Job: the fixed upright on one side of a stacker's two-stage mast, in which the moving stage is guided. Heights are from the floor, depths from the mast's front face, widths from the truck's middle.

- Two guide rollers, 88.4 diameter x 26 wide, run in it with axes at depth 56.5. They stand on a moving face at width 289.
- The lower roller travels from height 130 to 1,257 and presses forward; the upper from 462 to 1,589 and presses rearward. Each presses with 15.5 kN, and with 1.25 times that in the overload test.
- A lift cylinder outside it reaches in to width 330.
- A crossbeam comes down to height 1,610.
- A tongue 87 wide, up to height 77, enters from the inner side and is welded in.
- Plates and brackets are welded to the front and outside.
- Indoors; 200 a year.

Two rollers pressing in opposite directions call for two facing tracks, so I use a channel that opens toward the moving stage. It is 113 x 38 with 12 mm walls. Inside it measures 89, which gives the rollers 0.6 of play and takes the welded tongue.

Track pressure decides the material. With 24 mm of contact it is 0.418 x √(15,500 x 206,000 / (24 x 44.2)) = 725 MPa, and 811 in the overload test. S355 bears about 820 and welds well. The margin is thin, so the tracks need checking after that test.

The channel is sawn to 1,569 and runs from height 36 to 1,605, 5 below the crossbeam. The rear flange goes right to the top, because the upper roller presses on it at 1,589. The front flange has a milled scallop of 45 radius from about 1,537 upward, where no roller loads it. The tracks are masked for painting.

CAD program (CadQuery, mm):

```python
"""Near outer upright. z is the height; x runs rearward from mid-depth, 56.5 behind the front face, and y runs inward from the outer face, which stands at width 329.
MAST_X and the 348 in SCALLOP_AT count from the truck's nose."""

import cadquery as cq

MAST_X = 372  # front face of the outer mast
CHANNEL_T, OUTER_W, OUTER_H = 12, 113, 38
OUTER_X = MAST_X + OUTER_W / 2
OUTER_Z = 36
OUTER_TOP = 1605
SCALLOP_AT, SCALLOP_R = (348, 1575), 45  # out of the outer upright's front, at its top


def channel(width, height, z0, z1):
    """Its back lies on y = 0, and it opens toward +y."""
    w = width / 2
    return (
        cq.Workplane("XY", origin=(0, 0, z0))
        .polyline([
            (w, 0), (w, height), (w - CHANNEL_T, height), (w - CHANNEL_T, CHANNEL_T),
            (CHANNEL_T - w, CHANNEL_T), (CHANNEL_T - w, height), (-w, height), (-w, 0),
        ])
        .close()
        .extrude(z1 - z0)
    )


u, z = SCALLOP_AT[0] - OUTER_X, SCALLOP_AT[1]
slot_top = OUTER_TOP + 2 * SCALLOP_R
scallop = (
    cq.Workplane("XZ")
    .center(u, (z - SCALLOP_R + slot_top) / 2)
    .slot2D(slot_top - z + SCALLOP_R, 2 * SCALLOP_R, 90)
    .extrude(OUTER_H, both=True)
)

upright = channel(OUTER_W, OUTER_H, OUTER_Z, OUTER_TOP).cut(scallop)

result = upright
```
